Four spacers lift a moving saddle above the carriages of its linear rails. Please design the spacer; at 120 machines a year we need 480.

Take the centre of the carriage's top face as datum, x along the rail, z up.
- The carriage's steel body is 50.5 long and 44 wide. It has four M5 threads, 6 deep, on 36 (x) by 32 (y). Its side at y = -22 is ground as a reference.
- The saddle's flat underside lies at z = 45. Its screws come down from above, in line with the carriage's threads. A 5 mm dowel on the centre line locates the saddle, and reaches 8 mm down from that face.

The worst braking puts 1,000 N down, 800 N up and 1,200 N across the rail on each spacer. It moves with the axis, so weight counts. Indoors, dry.

Everything here is a matter of height, squareness and place. The block is milled from 6061 bar to the carriage's own outline, 50.5 x 44, and 45 high. In steel the four would add about 2 kg to the moving mass.

The y = -22 side stands 3 mm further out, and there a ledge hangs 3 mm below the foot. It lies against the carriage's ground side, so the block finds its place without measuring, and it backs up the joint one way.

Four 5.5 mm holes run right through for the long M5 screws. They are more than eight diameters deep, so they are drilled from both ends. At 5 kN a screw and a friction of 0.15, the joint holds 2.9 kN under the 800 N lift, against 1.2 kN.

The dowel is pressed into a hole 9 deep in the top. The block stays bare, as a coating would only add to the height tolerance.

The part in OpenSCAD (millimetres):

```openscad
// Riser block.

$fn = 96;
eps = 0.01;

// The rail's block, to the catalogue
RAIL_20_TOP = 30;
RAIL_20_BLOCK = [44, 50.5];  // width, length of the steel
RAIL_20_HOLES = [36, 32];    // along, across

LEDGE = 3;
SEAT_Z = 915;
SADDLE_Z = 1005;
SADDLE_T = 15;
RISER_H = SADDLE_Z - SADDLE_T - SEAT_Z - RAIL_20_TOP;
CLEAR_5 = 5.5;
DOWEL_TIGHT = -0.02;

module grid(dx, dy) {
    for (i = [-1, 1], j = [-1, 1])
        translate([i * dx / 2, j * dy / 2, 0])
            children();
}

module riser_block() {
    w = RAIL_20_BLOCK[0];
    length = RAIL_20_BLOCK[1];

    difference() {
        union() {
            translate([-length / 2, -w / 2 - LEDGE, 0])
                cube([length, w + LEDGE, RISER_H]);
            // lies against the block's datum side
            translate([-length / 2, -w / 2 - LEDGE, -LEDGE])
                cube([length, LEDGE, RISER_H + LEDGE]);
        }

        // screw holes
        grid(RAIL_20_HOLES[0], RAIL_20_HOLES[1])
            translate([0, 0, -eps])
                cylinder(d = CLEAR_5, h = RISER_H + 2 * eps);

        // dowel hole
        translate([0, 0, RISER_H - 9])
            cylinder(d = 5 + DOWEL_TIGHT, h = 9 + eps);
    }
}

riser_block();
```
